A small caster wheel on an indoor robot car turns on an axle that spans the two legs of its fork and must never work loose, though it need not come out again. The legs are 1 mm sheet, 18 mm apart over their outer faces, each with a 5.1 mm hole; between them turns a wheel with a 5.2 mm bore. The load is 5 N, the speed about 500 rpm, and the yearly quantity 20,000.

Since it never has to come out, the axle can be closed on the fork itself, with no nut or clip. A tube flares with far less force than a solid pin needs for riveting, so the thin legs are not squeezed onto the wheel.

It is 5 mm mild steel tube with a 0.6 mm wall, sawn to length, zinc-plated, pushed through and flared. That gives 0.1 mm play in the legs and 0.2 in the wheel. With 5 N in the middle of a 16 mm span the bending is 20 N mm, or about 2.5 MPa, so strength decides nothing here.

The lips stand 0.8 mm proud of each leg and are 7.2 mm across, which covers the hole by about 1 mm all round. The tube's edge stretches by some 44 % on the way, a lot for mild steel, so the first tubes must be checked for splits. The plating may also crack at the lip.

CAD program (CadQuery, mm):

```python
"""Caster axle."""

import cadquery as cq

FORK_W = 18
AXLE_D, AXLE_WALL, AXLE_FLARE, AXLE_LIP = 5, 0.6, 7.2, 0.8

waist = (
    cq.Workplane("XY")
    .circle(AXLE_FLARE)
    .circle(AXLE_D / 2)
    .extrude(FORK_W / 2, both=True)
)

axle = (
    cq.Workplane("XY")
    .circle(AXLE_FLARE / 2)
    .circle(AXLE_D / 2 - AXLE_WALL)
    .extrude(FORK_W / 2 + AXLE_LIP, both=True)
    .edges("%CIRCLE")
    .edges("<Z or >Z")
    .fillet(AXLE_LIP - 0.1)
    .cut(waist)
)

result = axle
```
